A water tank slides forward into the rear of a robot and must lock there until a finger releases it. Design the moving catch, which sits in the tank. Heights are in mm from the underside of the tank's lid; y is from the robot's centre to the rear.

- Well in the tank: 31 wide, y 143.0 to 157.8.
- Lid: 2.2 thick, with an opening 16.4 wide, y 151.1 to 156.75.
- The robot's shell has a wall to lock behind: front face at y 156.8, lower edge at +3.2. The tank can rise or sink 0.7 from there.
- Spring below: 8 outside, centred at y 149.5, seat at -24.1, 22 long at rest, pushing up with 3 N.
- Finger opening: 25 wide in the tank's rear wall, floor at -19.7. Nothing may pass y 162.
- Pushing the tank in must lock it without touching the catch.
- Pull on the catch: 40 N.
- Wet hands, daily use, 100,000 a year.

The catch slides up and down in a plastic well every day, often wet, so I mould it in acetal, which slides without grease and takes up little water.

The body is 30 mm wide, with about 0.5 mm of play round it. Its top stops against the lid. A pawl 16 mm wide rises through the opening to +5.8 mm and so overlaps the shell's wall by 2.6 mm. A stroke of 3.6 mm frees it with 1 mm to spare. If the tank has risen by 0.7 mm, 0.3 mm is left to spare; if it has sunk as far, the overlap is still 1.9 mm. Its rear face is upright and holds. Its front slopes at about 39°, so the shell's edge presses the catch down as the tank slides in.

The 40 N pull acts about 4.5 mm above the body. On a solid root of 16 by 5.25 mm that would give 180 / 73.5 = 2.4 MPa, so size here comes from handling, not strength.

A ledge 24 mm wide reaches into the finger opening. From below, a bore of 8.8 mm takes the spring, and two pockets beside it keep most walls near 1.8 mm. Behind the bore the body is 3.3 mm thick or more, but a sink there only adds to the play.

A solid pawl, 5.25 mm thick, would sink and might hold voids as it cools. So it has three slots 2.9 mm wide, which go from above down to the body and are open at the front. They leave a rear wall and four ribs of about 1.8 mm, and the shell's edge slides up the ribs. The pull then gives about 180 / 40 = 4.5 MPa at the root, which is still little for acetal.

CAD program (FreeCAD, mm):

```python
"""Tank latch, in its place in the robot: z = 0 is the floor, and the underside of the tank's lid is at z = 62.1."""

import math
import FreeCAD as App
import Part
from FreeCAD import Vector

DRAFT = 0.5
TANK_TOP = 62.1
PLATE_R = 162
LATCH_X, LATCH_Y, LATCH_Z, LATCH_STROKE, LATCH_SEAT = 15, (143.5, 155.5), 46, 3.6, 38


def rect(x0, x1, y0, y1, z, r=0):
    if not r:
        return Part.makePolygon([Vector(x0, y0, z), Vector(x1, y0, z), Vector(x1, y1, z), Vector(x0, y1, z), Vector(x0, y0, z)])
    up = Vector(0, 0, 1)
    return Part.Wire([
        Part.makeLine(Vector(x0 + r, y0, z), Vector(x1 - r, y0, z)),
        Part.makeCircle(r, Vector(x1 - r, y0 + r, z), up, 270, 360),
        Part.makeLine(Vector(x1, y0 + r, z), Vector(x1, y1 - r, z)),
        Part.makeCircle(r, Vector(x1 - r, y1 - r, z), up, 0, 90),
        Part.makeLine(Vector(x1 - r, y1, z), Vector(x0 + r, y1, z)),
        Part.makeCircle(r, Vector(x0 + r, y1 - r, z), up, 90, 180),
        Part.makeLine(Vector(x0, y1 - r, z), Vector(x0, y0 + r, z)),
        Part.makeCircle(r, Vector(x0 + r, y0 + r, z), up, 180, 270),
    ])


def inset(start, end):
    return abs(end - start) * math.tan(math.radians(DRAFT))


def prism(x0, x1, y0, y1, start, end, r=0):
    """A rectangle extruded from one level to another; it narrows on the way by its draft."""
    d = inset(start, end)
    base = rect(x0, x1, y0, y1, start, r)
    tip = rect(x0 + d, x1 - d, y0 + d, y1 - d, end, r - d if r else 0)
    return Part.makeLoft([base, tip], True, True)


LATCH_SPRING = dict(outer=8, wire=0.7, length=22)
LID_TOP = TANK_TOP + 2.2
PAWL = (-8, 8, LATCH_Y[1] - 4.2, LATCH_Y[1] + 1.05)
LATCH_POST = (0, sum(LATCH_Y) / 2)

y0, y1 = LATCH_Y
body = prism(-LATCH_X, LATCH_X, y0, y1 + 1.7, LATCH_Z, TANK_TOP, 1)
plate = Part.Face(rect(-12, 12, y1, PLATE_R - 0.6, LATCH_Z, 2)).extrude(Vector(0, 0, 2.4))  # pressed down by a finger
profile = [(PAWL[2], TANK_TOP), (PAWL[3], TANK_TOP), (PAWL[3], LID_TOP + LATCH_STROKE), (PAWL[3] - 1, LID_TOP + LATCH_STROKE), (PAWL[2], LID_TOP + 0.2)]
outline = Part.makePolygon([Vector(PAWL[0], y, z) for y, z in profile + profile[:1]])
pawl = Part.Face(outline).extrude(Vector(PAWL[1] - PAWL[0], 0, 0))
latch = body.multiFuse([plate, pawl]).removeSplitter()

for x in (-4.7, 0, 4.7):  # slots that leave the pawl a rear wall and four ribs, so that it doesn't sink
    latch = latch.cut(prism(x - 1.45, x + 1.45, PAWL[2] - 1, PAWL[3] - 1.8, LID_TOP + LATCH_STROKE, TANK_TOP))

top = LATCH_SEAT + LATCH_SPRING["length"]
latch = latch.cut(prism(1.9 - LATCH_X, -6.2, y0 + 1.8, y1 - 0.1, LATCH_Z, top, 0.6))
latch = latch.cut(prism(6.2, LATCH_X - 1.9, y0 + 1.8, y1 - 0.1, LATCH_Z, top, 0.6))
latch = latch.cut(Part.makeCone(8.8 / 2, 8.8 / 2 - inset(LATCH_Z, top), top - LATCH_Z, Vector(*LATCH_POST, LATCH_Z)))

result = latch.removeSplitter()
Part.show(result)
```
